This part fixes a pull switch in a dashboard, guides its rod and takes the hard knocks at both ends of travel. Measure forward from the outer face of the case's front wall.

- Case wall: 1 mm steel sheet; its opening can be cut to suit. Tools reach the inside along the axis through a 9.6 mm hole.
- Back of the dashboard at 4 mm. Dashboard 1 to 3 mm thick, hole 9.75 mm.
- In front of it come a 1.2 mm washer and a 3/8-24 UNF nut, 4.75 mm high.
- Sliding rod: 5.4 mm diameter.
- The knob stops against this part at 13.8 mm, the slider inside at -1.6 mm, each with 100 N.
- A 50 N sideways knock can land on the knob 45 mm ahead of the front end.
- Tightening the nut must not turn it in the case.
- Damp air. 50,000 a year.

At this volume a steel part like a long nut is cold formed, not turned. I use C10C, soft enough to roll over, then zinc plate it.

A 12 mm collar, 4 mm long, sets the dashboard's distance and bears on a ring about 0.6 mm wide round the hole. Ahead of it the 3/8-24 thread runs to the nose at 13.8 mm. Its 1.1 mm run-out is hidden by the thinnest dashboard and the washer, 2.2 mm together.

Behind the collar a hexagon, 7.5 mm across flats, fills a matching hole in the case and takes the nut's torque. It leaves 1 mm of wall round the bore. Its end is rolled into a rim 9.2 mm across and 0.6 mm thick, which clamps the sheet and is also the slider's stop at -1.6 mm.

The 5.5 mm bore guides the rod over 15.4 mm with 0.1 mm of play. A small countersink breaks its mouth.

CAD program (FreeCAD, mm):

```python
"""Bushing, as staked in the case. z = 0 is the collar's seat on the case. staked = False leaves off the hexagon and rim, for the blank."""

import FreeCAD as App
import Part
from FreeCAD import Vector
from math import cos, pi, sin, sqrt

T = 1
EDGE_R = 0.5
FRONT_WALL_X = 1.8
BUSH_D, BUSH_PITCH, NOSE_X, NOSE_CHAMFER = 9.525, 25.4 / 24, -12, 0.7
COLLAR_D, COLLAR_X, BREAK = 12, -2.2, 0.3
RUNOUT_L, BORE = 1.1, 5.5  # the rolled thread ends under the washer
BUSH_BLANK_D = BUSH_D - 0.65 * BUSH_PITCH
SPIGOT_AF, RIM_D, RIM_H = 7.5, 9.2, 0.6  # a headed hexagon keys it in the case, and its end is rolled over
BUSH_L, COLLAR_L = FRONT_WALL_X - NOSE_X, FRONT_WALL_X - COLLAR_X

staked = True


def edges_at(shape, z):
    """The edges centred at height z."""
    return [e for e in shape.Edges if abs(e.CenterOfMass.z - z) < 1e-5]


thread = COLLAR_L + RUNOUT_L
collar = Part.makeCylinder(COLLAR_D / 2, COLLAR_L)
collar = collar.makeFillet(BREAK, edges_at(collar, 0))
collar = collar.makeFillet(EDGE_R, edges_at(collar, COLLAR_L))
runout = Part.makeCylinder(BUSH_BLANK_D / 2, RUNOUT_L, Vector(0, 0, COLLAR_L))
nose = Part.makeCylinder(BUSH_D / 2, BUSH_L - thread, Vector(0, 0, thread))
nose = nose.makeChamfer(NOSE_CHAMFER, edges_at(nose, BUSH_L))
bushing = collar.fuse(runout).fuse(nose)

if staked:
    corner_r = SPIGOT_AF / sqrt(3)
    corners = [Vector(corner_r * cos(i * pi / 3), corner_r * sin(i * pi / 3), 0) for i in range(6)]
    hexagon = Part.Face(Part.makePolygon(corners + corners[:1]))
    spigot = hexagon.extrude(Vector(0, 0, -T))
    spigot = spigot.makeFillet(EDGE_R, edges_at(spigot, -T / 2))
    rim = Part.makeCylinder(RIM_D / 2, RIM_H, Vector(0, 0, -T - RIM_H))
    bushing = bushing.fuse(spigot).fuse(rim)

bore = Part.makeCylinder(BORE / 2, BUSH_L + 2 * (T + RIM_H), Vector(0, 0, -T - RIM_H - 1))
countersink = Part.makeCone(BORE / 2, BORE / 2 + BREAK, BREAK, Vector(0, 0, BUSH_L - BREAK))

result = bushing.cut(bore).cut(countersink).removeSplitter()
Part.show(result)
```
